- Front half of a drone camera's housing, which tilts from level to straight down.
- Datum: tilt axis, y aft, x to the aircraft's left, z up, camera level; mm.
- Camera module: looks forward along x −5.4, z 0. Its barrel is 7 across and 5 long, its sensor body behind that 8.5 square and 4 long. The lens is 4.4 across, stands 0.8 before the barrel's shoulder and sees 120°. The picture must come out upright. The module is glued into this half, and its lead leaves the sensor body on the −x side.
- The rear half meets this one at y −3. One 1.7 x 6 screw comes from behind at x 5.5, z 0, through a 1.2 mm wall whose front is at y 1.5.
- Fixed cheeks stand at x ±11.8. The ground is 11.5 below the axis.
- 20,000 a year, used dry; it may bump into furniture.

The ground decides the size. At any tilt the front edge must stay within 11.5 mm of the axis, so I put the face at y −6.9 and keep the outline 15.8 mm high. With its edge rounded, the corner swings at a little over 10 mm. The width of 22.8 leaves 0.4 mm to each cheek.

The part is an ABS moulding, parted at the seam and drawn forward, with side walls of about 1 mm. Solid right to the outside, it would be about 4 mm thick above and below the barrel's bore, and would sink there. Each of these places is therefore cored from the seam with a pocket 2.3 mm deep, between the prong and a 1 mm side wall. The pocket is about 1 mm wide, and 0.5 mm at the prong's −x corner; that leaves 1.8 mm between bore and pocket. Toward −x a solid seat for the barrel would be 2.4 mm thick at mid-height and over 3 mm at its corners. So the seat is a ring about 1 mm thick, with a gap 5 mm high toward −x, where it would all but touch the side wall; the ring still holds the barrel round three quarters of its girth. Solid tongues would have roots 2.4 mm thick as well, so each tongue, root and all, is two ribs 0.6 mm wide.

The face is sunk by 0.6 mm inside a lip, so that a flat obstacle meets the lip before the lens. The module's shoulder rests behind a 1 mm front wall with a 4.6 mm hole; the lens then ends only 0.2 mm behind the sunk face, and the hole's edge hardly enters the wide view.

A 7.1 mm bore centres the barrel but would let it turn. Two prongs, above and below the square sensor body, stop that. A square also fits between them a quarter or half turn out, so the module must go in with its lead toward −x for the picture to come out upright. The glue then keeps its shoulder against the front wall. Two short tongues line up the rear half, and a long boss takes the single screw.

The part in CadQuery (millimetres):

```python
"""Camera front."""

import math
import cadquery as cq

THIN = 1.0
DRAFT, RIB_DRAFT, BOSS_DRAFT = 0.7, 0.55, 0.8
PILOT_D = 1.35
BOSS_D = 3.8
FACE_Y = -6.9
CAMERA_SEAM = -3
FACE_DRAFT = 3.5
LIP_BLEND = 0.4
CAMERA_FACE = [(8.2, -7.3, 0.9), (11.2, -4.3, 0.2), (11.2, 4.3, 0.9), (8.2, 7.3)]
LENS_X, LENS_D, CAMERA_SCREW_X = -5.4, 4.6, 5.5
LENS_SHOULDER, MODULE_L, CAMERA_JOINT = FACE_Y + 0.6 + THIN, 9, 1.5
SENSOR = 8.5


def both(half, first_bow=0, last_bow=0):
    """The corners of a symmetric outline from those of its +x half; the bows are those of the two sides that cross the middle."""
    bows = [c[2] if len(c) > 2 else 0 for c in half[:-1]]
    return ([(*c[:2], b) for c, b in zip(half, bows + [last_bow])]
            + [(-c[0], c[1], b) for c, b in zip(half[::-1], bows[::-1] + [first_bow])])


CAMERA_OUTLINE = both(CAMERA_FACE, 0.6, 0.6)


def taper(height, draft=DRAFT):
    return abs(height) * math.tan(math.radians(draft))


def bowed_prism(corners, start, end, inset=0.0, draft=DRAFT):
    """A prism along y whose sides (x, z, bow) bulge outward; it has its drawn size at start and narrows by the draft.

    Each side is a conical band that runs slightly into its neighbours, around a plain core.
    """
    points = [cq.Vector(*c[:2]) for c in corners]
    sides = list(zip(points, points[1:] + points[:1]))
    outs = [cq.Vector(q.y - p.y, p.x - q.x).normalized() for p, q in sides]

    def moved_in(distance):
        return [p - (a + b) * (distance / (1 + a.dot(b))) for p, a, b in zip(points, outs[-1:] + outs, outs)]

    core = (
        cq.Workplane("XZ", origin=(0, start, 0))
        .polyline([(p.x, p.y) for p in moved_in(inset + 0.5)])
        .close()
        .extrude(start - end)
    )
    bands = []
    ring = moved_in(inset)
    for p, q, out, corner, (p0, q0) in zip(ring, ring[1:] + ring[:1], outs, corners, sides):
        chord = (q - p).Length
        bow = corner[2] * chord / (q0 - p0).Length
        radius = (chord**2 / 4 + bow**2) / (2 * bow)
        centre = (p + q) * 0.5 + out * (bow - radius)
        half = math.asin(chord / 2 / radius) + 0.2 / radius
        angle = math.atan2(out.y, out.x) + half
        plane = cq.Plane(
            origin=(centre.x, 0, centre.y),
            xDir=(math.cos(angle), 0, math.sin(angle)),
            normal=(-math.sin(angle), 0, math.cos(angle)),
        )
        band = (
            cq.Workplane(plane)
            .polyline([
                (radius - 2, start),
                (radius, start),
                (radius - taper(end - start, draft), end),
                (radius - 2, end),
            ])
            .close()
            .revolve(math.degrees(2 * half), (0, 0), (0, 1))
        )
        bands.append(band.val())
    return cq.Workplane(obj=core.val().fuse(*bands).clean())


def rib(x, z, width, length, start, end, true_at):
    """A rib centred on (x, z) that narrows from start to end along y and has its drawn size at true_at."""
    grow = 2 * taper(true_at - start, RIB_DRAFT)
    return (
        cq.Workplane("ZX", origin=(x, start, z))
        .rect(length + grow, width + grow)
        .extrude(end - start, taper=RIB_DRAFT)
    )


def post(x, d, start, end, draft=BOSS_DRAFT):
    """A round boss or cored hole along y, d across at start and narrowing toward end."""
    height = abs(end - start)
    return cq.Workplane(obj=cq.Solid.makeCone(
        d / 2, d / 2 - taper(height, draft), height,
        cq.Vector(x, start, 0), cq.Vector(0, math.copysign(1, end - start), 0),
    ))


def make_camera_front():
    front = bowed_prism(CAMERA_OUTLINE, CAMERA_SEAM, FACE_Y, draft=FACE_DRAFT)
    front = front.faces("<Y").edges().fillet(LIP_BLEND)
    front = front.cut(bowed_prism(CAMERA_OUTLINE, FACE_Y, FACE_Y + 0.6, 1.25, 20))
    front = front.cut(bowed_prism(CAMERA_OUTLINE, CAMERA_SEAM, LENS_SHOULDER, THIN + 0.05, FACE_DRAFT))

    # the lens barrel's seat, a ring that is open toward -x; two prongs that clock the sensor's square body, the screw's boss and two tongues
    seat = (
        cq.Workplane("XZ", origin=(0, CAMERA_SEAM, 0))
        .moveTo(-7.9, 3.74)
        .sagittaArc((LENS_X, 4.5), 0.2)
        .sagittaArc((LENS_X, -4.5), 4.5)
        .sagittaArc((-7.9, -3.74), 0.2)
        .close()
        .extrude(CAMERA_SEAM - (FACE_Y + 1))
    )
    front = front.union(seat)
    front = front.cut(
        cq.Workplane("XZ", origin=(LENS_X, CAMERA_SEAM, 0)).circle(7.1 / 2).extrude(CAMERA_SEAM - LENS_SHOULDER)
    )
    front = front.cut(cq.Workplane("XZ", origin=(LENS_X, 0, 0)).circle(LENS_D / 2).extrude(12))

    body, tip = LENS_SHOULDER + MODULE_L - 4, LENS_SHOULDER + MODULE_L - 1.2
    for z in (1, -1):
        front = front.union(rib(LENS_X, z * (SENSOR / 2 + 0.55), 6.4, 1.1, FACE_Y + 1, tip, body))
        for x in (-1, 2.4):  # each tongue is two thin ribs
            front = front.union(rib(x + 0.3, z * 6.35, 0.6, 1.7, FACE_Y + 1, CAMERA_SEAM, CAMERA_SEAM))
            front = front.union(
                cq.Workplane("ZX", origin=(x + 0.3, CAMERA_SEAM, z * 6.1)).rect(1.2, 0.6).extrude(1.5)
            )
    front = front.cut(
        cq.Workplane("XZ", origin=(LENS_X, tip, 0)).rect(SENSOR, SENSOR + 0.8).extrude(0.5, taper=45)
    )

    front = front.union(post(CAMERA_SCREW_X, BOSS_D + 0.2, FACE_Y + 1, CAMERA_JOINT))
    # cored hole for a thread-forming screw
    front = front.cut(
        post(CAMERA_SCREW_X, PILOT_D + taper(6.3, RIB_DRAFT), CAMERA_JOINT, CAMERA_JOINT - 6.3, RIB_DRAFT)
    )
    return front


result = make_camera_front()
```
